This panel closes the underside of a 200 mm cube satellite and carries solar cells, an antenna, a sun sensor and a magnetic coil through a 10 g launch. From the centre of its outer face, seen from outside with v to the rear and u to the right of it, it lies between rails at u ±90 and end panels at v ±98; M2.5 screws hold it at (±86, 0), (±78, -94) and (0, -94), and two whip antennas' feet at (±72, 95) and (±84, 83), with leads at (±71.5, 82.5). Cell leads pass 4 mm bushes at (±34, -42.5) and (-42, 29.5), and the patch antenna's feed passes at (49, 30.5). Inside sit a coil, 128 mm square inside, 8 wide and 4 thick, with M2 clamps 59 mm from the centre on both axes, and the sensor's board on M2 screws at (±15, -42), 7.5 mm in, its 3 mm nose looking out at (0, -42). Yearly need: two.

A flat outside for the cells and a stiff back for the coil ask for a ribbed plate. At two a year it is milled from 6061-T6 and anodised.

The skin is 2 mm, with 0.1 mm of gap to rails and end panels. Ribs 3 mm wide bring the depth to 6 mm, as a ring and a diagonal cross. The ring measures 127 mm outside, so it centres the coil with 0.5 mm a side. It stands 4 mm above the skin, level with the coil, so flat clamps hold the coil down.

The clamp bosses are 8 mm across. The sensor board's bosses are 6 mm across and end at 7.5 mm. All M2 threads are blind and leave 1.7 mm of metal under the cells.

Inside corners between the ribs have a 3.2 mm radius for a 6 mm cutter. A 3.5 mm hole clears the sensor's nose.

The part in build123d (millimetres):

```python
"""Bottom panel, drawn upside down: the outer face looks up at z = 0, the ribs point down; x is u and y is v."""

import math
from functools import cache
from build123d import *

JACK_THREAD, SMA = 2.18, 6.35  # 2-56 UNC, 1/4-36 UNS
PITCH = {2: 0.4, 2.5: 0.45, 3: 0.5, JACK_THREAD: 0.454, SMA: 0.706}
CLEARANCE = {2: 2.4, 2.5: 2.9, 3: 3.4}
HALF = 100
SKIN = 2
SEAM = 0.1
RAIL = 10
INNER = HALF - SKIN
SCREW_LINE = 94
END_SCREWS = [(SCREW_LINE, 30), (SCREW_LINE, 86.5), (47, SCREW_LINE)]  # one quarter of the front and the rear
SIDE_SCREWS = (-81, 0, 81)
DECK_SCREW_MIDDLE, DECK_SCREW_FRONT, LUG_SCREW = 86, 78, (0, -SCREW_LINE)
RIB_DEPTH, RIB, RIB_RING, RIB_RING_RADIUS, RIB_FILLET = 6, 3, 127, 10, 3.2
BOSS_DEPTH, BOSS = 7.5, 6
SUN_NOSE = 3
SUN_SENSOR = {"front": (0, -42), "rear": (0, -42), "top": (0, -42), "bottom": (0, -42), "left": (35, 0), "right": (35, 0)}
LEAD_AT = -14
LEAD_BUSH = 4
SIDE_PAIRS = [(u, v, 0 if v > 0 else 180) for v in (50, -50) for u in (-45.5, 45.5)]
DECK_PAIRS = [(-48, -42.5, 90), (48, -42.5, -90), (-42, 43.5, 0)]
REAR_PAIRS = [(u, v, 90 if u < 0 else -90) for v in (-46, 46) for u in (-52, 52)]
PAIRS = {"front": [(-38, 61, 0), (-61, -39, 90), (61, -39, -90)], "left": SIDE_PAIRS, "bottom": DECK_PAIRS,
         "right": SIDE_PAIRS, "top": DECK_PAIRS, "rear": REAR_PAIRS}
PATCH_AT = (55, 36.5)
PATCH_FEED, PATCH_HOLE = (-6, -6), 8
COIL_PANELS = ("left", "rear", "bottom")
CLAMP_SCREW = 59
CLAMP_BOSS = 8
COLLAR_BOSS = 54
WHIP_FOOT_AT = (78, 89)
WHIP_SCREW = 6
WHIP_LEAD_HOLE, WHIP_LEAD_AT = 6.5, 6.5
PANEL_BOARD_SCREWS = 30
DOWN = (Align.CENTER, Align.CENTER, Align.MAX)
FLIP = Rot(Y=180)


def pair(distance):
    return [(-distance / 2, 0), (distance / 2, 0)]


def quarters(points):
    return [(a * x, b * y) for x, y in points for a in (-1, 1) for b in (-1, 1)]


def polar(radius, angles):
    return [Rot(Z=angle) * Pos(radius, 0) for angle in angles]


def at(points, z=0):
    """Places that look up, on the level z."""
    return [Pos(x, y, z) for x, y in points]


def drilled(places, d, depth):
    with Locations(*places):
        Cylinder(d / 2, depth, align=DOWN, mode=Mode.SUBTRACT)


def tapped(places, size, depth):
    """A blind thread, with the tap drill's run-out below it."""
    drilled(places, size, depth)
    drilled(places, size - PITCH[size], depth + 2 * PITCH[size])


def round_inside_corners(radius):
    """In a sketch: the radius that an end mill leaves."""
    offset(amount=radius)
    offset(amount=-radius)


WHIP_SCREWS = [(WHIP_FOOT_AT[0] + step, WHIP_FOOT_AT[1] - step) for step in (-WHIP_SCREW, WHIP_SCREW)]
CLAMPS = polar(CLAMP_SCREW, range(0, 360, 90))


def panel_screws(name):
    if name in ("front", "rear"):
        return quarters(END_SCREWS)
    if name in ("left", "right"):
        return [(u, v) for u in (-SCREW_LINE, SCREW_LINE) for v in SIDE_SCREWS]
    return pair(2 * DECK_SCREW_MIDDLE) + [(u, -SCREW_LINE) for u, _ in pair(2 * DECK_SCREW_FRONT)]


def pair_places(name):
    return [Pos(u, v) * Rot(Z=turn) for u, v, turn in PAIRS[name]]


def panel(name):
    """A skin with a ring and a cross of ribs inside; the ring locates a coil."""
    sensor = Pos(SUN_SENSOR[name])
    board_screws = [sensor * place for place in at(pair(PANEL_BOARD_SCREWS))]
    with BuildPart() as part:
        with BuildSketch():
            if name in ("front", "rear"):
                Rectangle(2 * (HALF - SEAM), 2 * (HALF - SEAM))
                with GridLocations(2 * HALF, 2 * HALF, 2, 2):
                    RectangleRounded(2 * (RAIL + 2 * SEAM), 2 * (RAIL + 2 * SEAM), 0.5, mode=Mode.SUBTRACT)
            else:
                Rectangle(2 * (INNER - SEAM), 2 * (HALF - RAIL - SEAM), rotation=0 if name in ("left", "right") else 90)
        extrude(amount=-SKIN)
        with BuildSketch():
            RectangleRounded(RIB_RING, RIB_RING, RIB_RING_RADIUS)
            RectangleRounded(RIB_RING - 2 * RIB, RIB_RING - 2 * RIB, RIB_RING_RADIUS - RIB, mode=Mode.SUBTRACT)
            for turn in (45, 135):
                Rectangle((RIB_RING - 2 * RIB_RING_RADIUS) * math.sqrt(2) + 2 * RIB_RING_RADIUS - RIB, RIB, rotation=turn)
            with Locations(*CLAMPS):
                Circle(CLAMP_BOSS / 2)
            if name == "left":
                with Locations(board_screws[1]):
                    SlotCenterPoint((BOSS / 2, 0), (BOSS, 0), BOSS)
            if name == "front":
                Circle(COLLAR_BOSS / 2)
            round_inside_corners(RIB_FILLET)
        extrude(amount=-RIB_DEPTH)
        with Locations(*board_screws):
            Cylinder(BOSS / 2, BOSS_DEPTH, align=DOWN)
        drilled(at(panel_screws(name)), CLEARANCE[2.5], SKIN)
        drilled([place * Pos(0, LEAD_AT) for place in pair_places(name)], LEAD_BUSH + 0.1, SKIN)
        drilled([sensor], SUN_NOSE + 0.5, SKIN)
        tapped([place * Pos(0, 0, -BOSS_DEPTH) * FLIP for place in board_screws], 2, 5)
        if name in COIL_PANELS:
            tapped([place * Pos(0, 0, -RIB_DEPTH) * FLIP for place in CLAMPS], 2, 3.5)
        if name in ("top", "bottom"):
            drilled(at([(side * u, v) for u, v in WHIP_SCREWS for side in (-1, 1)]), CLEARANCE[2.5], SKIN)
            drilled(at([(side * (WHIP_FOOT_AT[0] - WHIP_LEAD_AT), WHIP_FOOT_AT[1] - WHIP_LEAD_AT) for side in (-1, 1)]), WHIP_LEAD_HOLE, SKIN)
            drilled([Pos(PATCH_AT) * Pos(PATCH_FEED)], PATCH_HOLE, SKIN)
    return part.part


@cache
def make_bottom_panel():
    with BuildPart() as part:
        add(panel("bottom"))
        drilled([Pos(LUG_SCREW)], CLEARANCE[2.5], SKIN)
    return part.part


result = make_bottom_panel()
```
